Low in an air shower's side wall, a panel lets the air back to the blower, hides a filter and carries a sensor. Datum: the tread, at the wall's middle; mm.

- The panel stands on the tread. Door stops bound it, 1380 apart; the next panel, 1176 wide, begins at 538.
- Its face stands 15 in front of the posts.
- Two pins, 4 in diameter and 6 high, rise from the tread at ±500, 8 behind the face.
- M5 threads in the posts' plane: (±653, 548).
- A filter, 860 x 325, lies behind, centred at (0, 271). It passes 573 m³/h.
- The sensor has an 18 barrel, at (0, 493).
- No opening may admit a 12 mm finger.
- One person removes the panel every few months, with the panel above in place.
- Wiped with isopropanol. 300 a year.

The panel is a shallow pan in 1 mm stainless 304, 1376 x 534 x 15 mm. That leaves 2 mm to each door stop and 4 to the panel above, and the folded walls bring the face 15 mm forward.

It has to come off easily, so only the top is screwed. Two 5 mm holes in the lower wall drop over the pins. Two tabs at the top, 30 mm wide, turn out flat against the posts with 6.6 mm holes for the M5 screws. Undo these, tilt the panel and lift it off.

The grille has 1932 staggered holes of 6.5 mm, too small for a finger. Their 0.064 m² passes 0.159 m³/s at 2.5 m/s. The field is 828 mm wide, so the filter covers it.

With that many equal holes, a turret punch suits better than a laser, which must pierce each one. Whoever lifts the panel off grips the outer cut edges, and sharp ones would cut fingers: they are brushed to a 0.2 mm chamfer before folding. The brake then folds walls and tabs. An 18.5 mm hole above the grille takes the sensor.

The model, in FreeCAD:

```python
"""Sensor return panel.

The origin is the middle of the panel's face, 267 above the tread; x runs along the wall, y up, z from the face toward the posts.
Constants that end in _Z are heights above the underside of the base, which lies BASE_H below the tread.
"""

import math
import FreeCAD as App
import Part
from FreeCAD import Vector

BASE_H = 55
PAN_R = 2
CORNER_GAP = 0.2
EDGE_BREAK = 0.2  # on cut edges that a hand meets
T = 1
PANEL_L = 1376
PANEL_D = 15
PANEL_GAP = 4
NOZZLE_PANEL_H = 990
PLENUM_Z = 1088
RETURN_H = PLENUM_Z - NOZZLE_PANEL_H / 2 - PANEL_GAP - BASE_H
RETURN_Z = BASE_H + RETURN_H / 2
GRILLE_Z, GRILLE_HOLE = 326, 6.5
GRILLE_PITCH, GRILLE_COUNT = (12, 10.5), (69, 28)
TAB_Y, TAB_W, TAB_H, TAB_HOLE = 653, 30, 24, 14
PIN_Y, PIN_IN = 500, 8  # self-clinching pins that locate a panel's far edge
SENSOR_Z = 548
SENSOR_D = 18
CLEAR = {3: 3.4, 4: 4.5, 5: 5.5, 6: 6.6, 8: 9}
UP = Vector(0, 0, 1)


def grid(pitch, count=(2, 2), at=(0, 0)):
    return [(at[0] + (i - (count[0] - 1) / 2) * pitch[0], at[1] + (j - (count[1] - 1) / 2) * pitch[1]) for i in range(count[0]) for j in range(count[1])]


def folded(centre, y_way, z_way, length, t, r):
    """A quarter bend of sheet that runs along x from its centre point; r is the inside radius."""
    def arc(radius):
        return Part.Arc(centre + Vector(0, y_way * radius, 0),
                        centre + Vector(0, y_way, z_way) * (radius / math.sqrt(2)),
                        centre + Vector(0, 0, z_way * radius))

    outer, inner = arc(r + t), arc(r)
    section = Part.Wire([
        outer.toShape(),
        Part.makeLine(outer.EndPoint, inner.EndPoint),
        inner.toShape(),
        Part.makeLine(inner.StartPoint, outer.StartPoint),
    ])
    return Part.Face(section).extrude(Vector(length, 0, 0))


def pan_wall(run, reach, lap=0):
    """A wall folded up at y = reach. In a closed corner one wall laps the other's edge."""
    bend = PAN_R + T
    fold = folded(Vector(bend - run / 2, reach - bend, bend), 1, -1, run - 2 * bend, T, PAN_R)
    sheet = Part.makeBox(run - 2 * lap, T, PANEL_D - bend, Vector(lap - run / 2, reach - T, bend))
    sheet = sheet.makeChamfer(EDGE_BREAK, [e for e in sheet.Edges if e.CenterOfMass.z > bend + T])  # all but those at the bend
    return fold.fuse(sheet)


sensor = True

(across, rise), (columns, rows) = GRILLE_PITCH, GRILLE_COUNT
middle = (0, GRILLE_Z - RETURN_Z)
edge = RETURN_H / 2
bend = PAN_R + T

# floor with the grille, every second row shifted by half a pitch
holes = []
for k, (x, y) in enumerate(grid(GRILLE_PITCH, GRILLE_COUNT, middle)):
    shift = across / 4 if k % rows % 2 else -across / 4
    holes.append(Part.Wire(Part.makeCircle(GRILLE_HOLE / 2, Vector(x + shift, y, 0), -UP)))
if sensor:
    holes.append(Part.Wire(Part.makeCircle(SENSOR_D / 2 + 0.25, Vector(0, SENSOR_Z - RETURN_Z, 0), -UP)))
floor = Part.makePlane(PANEL_L - 2 * bend, RETURN_H - 2 * bend, Vector(bend - PANEL_L / 2, bend - edge, 0), UP)
floor.cutHoles(holes)
floor = floor.extrude(UP * T)

back = pan_wall(PANEL_L, edge)
front = back.rotated(Vector(0, 0, 0), UP, 180)
side = pan_wall(RETURN_H, PANEL_L / 2, T + CORNER_GAP)
sides = [side.rotated(Vector(0, 0, 0), UP, turn) for turn in (90, 270)]

for x in (-PIN_Y, PIN_Y):
    front = front.cut(Part.makeCylinder(5 / 2, T, Vector(x, -edge, PIN_IN), Vector(0, 1, 0)))

for x in (-TAB_Y, TAB_Y):  # screw tabs, with bend reliefs
    relief_w, relief_h = TAB_W + 3 * T, PAN_R + 2 * T
    back = back.cut(Part.makeBox(relief_w, 2 * T, 2 * relief_h, Vector(x - relief_w / 2, edge - T, PANEL_D - relief_h)))
    left = x - TAB_W / 2
    upright = Part.makeBox(TAB_W, T, relief_h - bend, Vector(left, edge - T, PANEL_D - relief_h))
    fold = folded(Vector(left, edge + PAN_R, PANEL_D - bend), -1, 1, TAB_W, T, PAN_R)
    tab = Part.makeBox(TAB_W, TAB_H - PAN_R, T, Vector(left, edge + PAN_R, PANEL_D - T))
    tab = tab.makeChamfer(EDGE_BREAK, [e for e in tab.Edges if e.CenterOfMass.y > edge + PAN_R + T])  # drawn up to the bend; the brush runs on round it
    tab = tab.cut(Part.makeCylinder(CLEAR[6] / 2, T, Vector(x, edge + TAB_HOLE, PANEL_D - T)))
    back = back.multiFuse([upright, fold, tab])
back = back.removeSplitter()

result = floor.multiFuse([back, front] + sides)
Part.show(result)
```
